Inside a honed steel barrel of 142 mm bore, this part passes the force of two nested coil springs to a pulling rod. The outer spring is 136 mm outside with 16 mm wire, the inner 94 mm with 11 mm wire. Together they push up to 11.7 kN, over a stroke of 204 mm. The rod comes up through the springs; it is 30 mm in diameter and has an M16 thread in its end. Measured from the springs' upper ends, the barrel's plug comes as near as 41 mm. For service, a jack screw comes down the barrel's axis through that plug and must find a seat on the rod's end screw. Four per robot make 400 a year.

The piston may rub on the steel barrel as it slides, which suits cast iron, whose graphite helps it run. Continuously cast bar is sound and turns quickly, and every surface here is round.

The disc is 141.2 mm across, 0.8 mm under the bore, and 38 mm high, so 3 mm remains to the plug. Its flat underside takes both springs. A spigot 70 mm wide and 10 mm long enters the inner spring, whose bore is 72 mm, and centres it.

The rod fits a socket 30.1 mm wide and 20 mm deep from below. An M16 screw from above holds it; its head lies in a 26 mm counterbore, 17 mm deep, open to the jack screw. Between head and rod 11 mm of iron remains, which the springs load in shear with 11 700 / (π x 24 x 11) = 14 MPa. Edges are chamfered 1 mm.

CAD program (OpenSCAD, mm):

```openscad
// Piston.

$fn = 192;

LEAD = 1;  // lead-in chamfer
CLEARANCE = 17.5;  // M16
COUNTERBORE = 26;

BARREL_D = 156;
BARREL_WALL = 7;
ROD_D = 30;
ROD_SOCKET = 10;
PISTON_H = 38;
SPRING_GUIDE_D = 70;  // outside of a plastic tube that stands inside the inner spring, at its lower end, and keeps it straight; the spigot has the same outside diameter, and stays 65 or more off the tube in normal travel
PISTON_BOLT_GRIP = PISTON_H - ROD_SOCKET - 17;  // from under the head to the tapped face

BARREL_BORE = BARREL_D - 2 * BARREL_WALL;

spigot_r = SPRING_GUIDE_D / 2;
piston_r = (BARREL_BORE - 0.8) / 2;
head_r = COUNTERBORE / 2;
bolt_r = CLEARANCE / 2;
rod_r = (ROD_D + 0.1) / 2;
seat = ROD_SOCKET + PISTON_BOLT_GRIP;

// A turned profile of (radius, height) with its square outside corners chamfered.
PISTON_PROFILE = [
    // spigot
    [spigot_r - LEAD, -10],
    [spigot_r, -10 + LEAD],
    [spigot_r, 0],
    // piston
    [piston_r - LEAD, 0],
    [piston_r, LEAD],
    [piston_r, PISTON_H - LEAD],
    [piston_r - LEAD, PISTON_H],
    // counterbore
    [head_r + LEAD, PISTON_H],
    [head_r, PISTON_H - LEAD],
    [head_r, seat],
    // bolt hole
    [bolt_r + LEAD, seat],
    [bolt_r, seat - LEAD],
    [bolt_r, ROD_SOCKET + LEAD],
    [bolt_r + LEAD, ROD_SOCKET],
    // rod socket
    [rod_r, ROD_SOCKET],
    [rod_r, -10 + LEAD],
    [rod_r + LEAD, -10]
];

rotate_extrude()
    polygon(PISTON_PROFILE);
```
